Driven at 300 rpm by a gear motor below it, this upright worm swings a robot's camera arm and must hold it when power fails. Measured from the level of the wheel's axis, it meshes at 27 mm centres with a right-hand bronze wheel of module 1 and 40 teeth for a ratio of 40, runs in a 15 × 24 × 5 bearing whose upper face is 30.5 mm below and an 8 × 16 × 5 bearing whose lower face is 16 mm above, and takes the motor's 8 mm shaft, 7 mm over its flat, which ends 30 mm below. The arm's peak of 8 N m pushes it along its axis either way, it goes in from below through an 18.5 mm bore, and 30 are made a year.

The ratio asks for a single start, and 27 mm centres leave a pitch diameter of 2 × 27 − 40 = 14 mm. The lead angle is then atan(1/14) = 4.1°, so the worm locks itself while friction stays above 0.07.

At peak the thrust is 8,000 / 20 = 400 N. Downward it goes through a 17.5 mm collar into the lower bearing, upward through a 10.5 mm shoulder into the top one, whose life under that peak is to be tested. The collar passes the 18.5 mm bore, and everything above it is slimmer, so the worm screws in from below.

Seats and thread are turned in one chucking from 42CrMo4, so they run true to each other. The necks beside the thread lie below its root and let the tool run out. Bevelled ends spare the thread a feather edge.

The lower journal is bored for the motor's shaft and broached with its flat, which saves a coupling and leaves 3.5 mm of wall. The thread is induction-hardened and polished to spare the bronze, and the bearing seats are ground.

CAD program (build123d, mm):

```python
"""Shoulder worm."""

import math
from build123d import *

MOTOR_SHAFT = (8, 7)
HOUSING_Y = (-34, 30)
SHOULDER_WORM_D = 14
WORM_BEVEL = 2.3  # the thread's ends, so that it doesn't run out in a feather edge
FLANGE_T = 16
FINE = 0.5
PRESS = 0.016
SLIP = 0.02  # the socket is this much over the motor's shaft
LEAD_IN = 0.3  # chamfer at the worm's ends and higher shoulders
CUT = Mode.SUBTRACT


def pad(sketch, a, b, along="Z", mode=Mode.ADD):
    """Extrudes a sketch from a to b along an axis or a plane's normal. Sketches along X are drawn in y and z, along Y in x and z."""
    if along == "Y":
        along, a, b = Plane.XZ, -b, -a
    plane = {"X": Plane.YZ, "Z": Plane.XY}[along] if isinstance(along, str) else along
    return extrude(plane.offset(a) * sketch, amount=b - a, dir=plane.z_dir, mode=mode)


def discs(d, points=((0, 0),)):
    with BuildSketch() as s:
        with Locations(*points):
            Circle(d / 2)
    return s.sketch


def outline(*points):
    """A polygon; a third number rounds that corner."""
    with BuildSketch() as s:
        corners = [p[:2] for p in points]
        area = sum(a[0] * b[1] - a[1] * b[0] for a, b in zip(corners, corners[1:] + corners[:1]))
        Polygon(*(corners if area > 0 else corners[::-1]), align=None)
        for x, y, *r in points:
            if r and r[0]:
                fillet(s.vertices().sort_by_distance((x, y, 0))[0], r[0])
    return s.sketch


def d_shape(d, over):
    """The section of a shaft with a flat on +X."""
    with BuildSketch() as s:
        Circle(d / 2)
        with Locations((over, 0)):
            Rectangle(d, d, mode=CUT)
    return s.sketch


def spun(profile, mode=Mode.ADD):
    """Revolves a profile of (diameter, z) or (diameter, z, corner radius) about Z."""
    return revolve(Plane.XZ * outline(*[(d / 2, *rest) for d, *rest in profile]), Axis.Z, mode=mode)


def backlash(module):
    """What is taken off each tooth's thickness."""
    return 0.07 if module == FINE else 0.06


def worm_gap(module, worm_d, r):
    """Half the width of a worm's groove at the radius r."""
    return (math.pi * module / 2 + backlash(module)) / 2 + (r - worm_d / 2) * math.tan(math.radians(20))


def worm_groove(module, worm_d, length):
    """Cuts the groove of a single right-hand thread; the groove passes +X at z = 0."""
    lead, root, out = math.pi * module, worm_d / 2 - 1.25 * module, worm_d / 2 + 1.2 * module
    section = outline(*[(r, side * worm_gap(module, worm_d, r)) for r, side in ((root, -1), (out, -1), (out, 1), (root, 1))])
    turn = Solid.sweep((Plane.XZ * section).face(), Wire([Edge.make_helix(lead, lead, worm_d / 2)]), is_frenet=True)
    turns = math.ceil(length / 2 / lead + 0.3)
    for k in range(-turns, turns):
        add(Pos(0, 0, k * lead) * turn, mode=CUT)


def shaft_profile(*steps, bore=0, edge=LEAD_IN):
    """The profile of a shaft of (diameter, from, to) steps. Its ends and its higher shoulders are chamfered, by a step's fourth number if it has one."""
    points, sizes = [(bore, steps[0][1])], [0] + [step[0] for step in steps] + [0]
    for (d, a, b, *own), before, after in zip(steps, sizes, sizes[2:]):
        c = own[0] if own else edge
        points += [(d - 2 * c, a), (d, a + c)] if d - before > 2.4 else [(d, a)]
        points += [(d, b - c), (d - 2 * c, b)] if d - after > 2.4 else [(d, b)]
    return points + [(bore, steps[-1][2])]


def d_bore(shaft):
    return d_shape(shaft[0] + SLIP, shaft[1] + SLIP)


WORM_SEAT, WORM_TOP, WORM_END, SHOULDER_WORM_L = HOUSING_Y[0] + 3.5, 16, HOUSING_Y[0] - FLANGE_T + 10, 22
SHOULDER_WORM = [(15 + PRESS / 2, WORM_END, WORM_SEAT), (17.5, WORM_SEAT, -17), (11, -17, -SHOULDER_WORM_L / 2), (SHOULDER_WORM_D + 2, -SHOULDER_WORM_L / 2, SHOULDER_WORM_L / 2, WORM_BEVEL),
                 (10.5, SHOULDER_WORM_L / 2, WORM_TOP), (8 + PRESS / 2, WORM_TOP, WORM_TOP + 5)]
SOCKET, CHIP_ROOM = 10.5, (6, 13.5)  # the broached socket, and the hole that it starts from

with BuildPart() as p:
    spun(shaft_profile(*SHOULDER_WORM))
    worm_groove(1, SHOULDER_WORM_D, SHOULDER_WORM_L - 4)
    pad(d_bore(MOTOR_SHAFT), WORM_END, WORM_END + SOCKET, mode=CUT)
    pad(discs(CHIP_ROOM[0]), WORM_END, WORM_END + CHIP_ROOM[1], mode=CUT)

result = p.part
```
